A pocket abacus for schoolchildren uses 35 of these counters, so 3.5 million a year. Each slides on a polished bamboo rod 3 mm thick; the rods are 14.7 mm apart. Measured along the rod, one counter has 12.3 mm between frame wall and dividing bar, and on the other side of the bar four share 35.7 mm. Every counter needs at least 4 mm of travel.

Flat surfaces lie 7.25 mm from the rod's axis, front and rear, and the rod may sink 0.05 mm toward them. The rod holes in the bar are countersunk to 3.6 mm, and those in the wall are 3.1 mm across.

A fingertip must be able to pick out one counter from a closed stack and push it with up to 30 N. Counters stay put on a 10° slope, by friction alone, and fall when the frame is tipped up. All 35 together may weigh 20 g.

Four beads in 35.7 mm with 4 mm of travel allow 7.9 mm each; I take 7.5 mm. A disc of that length and 13.5 mm across would weigh 1.06 g, or 37 g for the set. A double cone weighs 0.5 g, so 17.5 g, and leaves a V where the fingertip gets between two beads.

The ridge is rounded to 0.4 mm and measures 13.5 mm across. Hanging on its bore, with the rod sunk, the bead clears the flat surfaces by 0.27 mm.

It is moulded in polystyrene, which comes out hard and glossy. The mould parts on the ridge, where the gate also sits, and one tapered pin forms the bore: 3.3 mm at one end, 3.43 mm at the other. That is loose enough to fall when tipped. Tumbling takes off the flash.

The flat ends are 4.4 mm across, so they bear on the bar outside its countersinks: 30 N on 5 mm² is 6 MPa. The thick middle may sink a little at the ridge.

The model, in FreeCAD:

```python
"""Bead. A double cone with a rounded ridge."""

import math

import FreeCAD as App
import Part
from FreeCAD import Vector

DRAFT = 1
ROD_D = 3
CONE_D, BEAD_L, BEAD_END, RIDGE_R = 14, 7.5, 4.4, 0.4  # 13.5 over the rounded ridge
BORE = ROD_D + 0.3  # at its narrow end
BORE_WIDE = BORE + 2 * BEAD_L * math.tan(math.radians(DRAFT / 2))

profile = Part.makePolygon(
    [
        Vector(BORE_WIDE / 2, 0, -BEAD_L / 2),
        Vector(BEAD_END / 2, 0, -BEAD_L / 2),
        Vector(CONE_D / 2, 0, 0),
        Vector(BEAD_END / 2, 0, BEAD_L / 2),
        Vector(BORE / 2, 0, BEAD_L / 2),
        Vector(BORE_WIDE / 2, 0, -BEAD_L / 2),
    ]
)
bead = Part.Face(profile).revolve(Vector(0, 0, 0), Vector(0, 0, 1), 360)

circles = [e for e in bead.Edges if isinstance(e.Curve, Part.Circle)]
ridge = max(circles, key=lambda e: e.Curve.Radius)
bead = bead.makeFillet(RIDGE_R, [ridge])

result = bead
Part.show(result)
```
